- Cross member in the welded bases of two machine sections, 1,150 wide each. Seven lie in one and five in the other: 240 a year.
- Datum: x from the left side member, y from the bearer's front face, z from its top.
- Side members: 60 x 60 x 8 angles, top leg inward. The edges of those legs are 1,030 apart, their tops at z 0.
- On top lies a 3 mm floor plate.
- Stands are held down through the floor by M8 screws; no bearer has all of them. Table stand: x 611 and 967, y 30. Outfeed stand: x 136 and 544, y 40 at its front; x 136 and 349, y 30 at its rear. Stocker: x 949 and 967, y 30.
- Worst load: a table-stand leg presses with about 600 N at x 565.
- The foremost bearer also carries two docking blocks, 40 high, on its front face.

Twelve cross members of equal length are needed in every machine, so I make them all alike.

They are 60 x 60 x 8 angle in S235, the section of the side members. Sawn square to 1,030 mm, each fits between the side members' top legs and is welded there with its top flush. It is powder-coated with the base.

The flat leg lies on top and seats the floor and the stands. The upright leg gives the stiffness, and on the foremost bearer a face for the docking blocks. A 600 N leg near mid-span makes 600 x 565 x 465 / 1,030 = 153 N m, and 153,000 / 6,900 = 22 MPa.

The 8 mm leg holds more than six turns of an M8 thread, so the stands need no nuts under the floor.

Every bearer gets all seven threads, though none uses more than a few. The spare holes cost some tapping, but no bearer can be welded in at the wrong place.

CAD program (OpenSCAD, mm):

```openscad
// Mounter bearer. Here z runs up from the lower edge of the upright leg, so the top lies at z = 60.

$fn = 96;
eps = 0.01;

TUBE = 50;
BASE = 60;
BASE_T = 8;
CAGE_W = 1150;
LENGTH = CAGE_W - 2 * BASE;

THREAD_D = 8;
LEG_SCREW_X = 46;  // from the axis of a leg, inward

// Places along x, from the outer face of the left side member
TABLE_STAND_XS = [600, 1098];
OUT_STAND_XS = [125, 480];
OUTRIGGER_SIDE_X = 650;
STOCK_FOOT_XS = [1009, 1027];

// Rows of tapped holes across the bearer
MID_Y = 30;
OUT_FRONT_Y = 40;

// The screws of a pair of legs, each inward of its leg's axis.
function leg_screw_xs(xs) = [
    xs[0] + TUBE / 2 + LEG_SCREW_X,
    xs[1] - TUBE / 2 - LEG_SCREW_X
];

// Stock angle with one leg at the front and one on top.
module angle_bar(length, size, t) {
    rotate([90, 0, 90])
        linear_extrude(length)
            polygon([
                [0, 0], [t, 0], [t, size - t],
                [size, size - t], [size, size], [0, size]
            ]);
}

module tap(xs, y) {
    for (x = xs)
        translate([x - BASE, y, BASE - BASE_T - eps])
            cylinder(d = THREAD_D, h = BASE_T + 2 * eps);
}

module mounter_bearer() {
    difference() {
        angle_bar(LENGTH, BASE, BASE_T);

        // Table stand
        tap(leg_screw_xs(TABLE_STAND_XS), MID_Y);

        // Out stand: rear legs, then front leg and outrigger leg
        tap(leg_screw_xs(OUT_STAND_XS), MID_Y);
        tap([leg_screw_xs(OUT_STAND_XS)[0], OUTRIGGER_SIDE_X - LEG_SCREW_X], OUT_FRONT_Y);

        // Stock feet
        tap(STOCK_FOOT_XS, MID_Y);
    }
}

mounter_bearer();
```
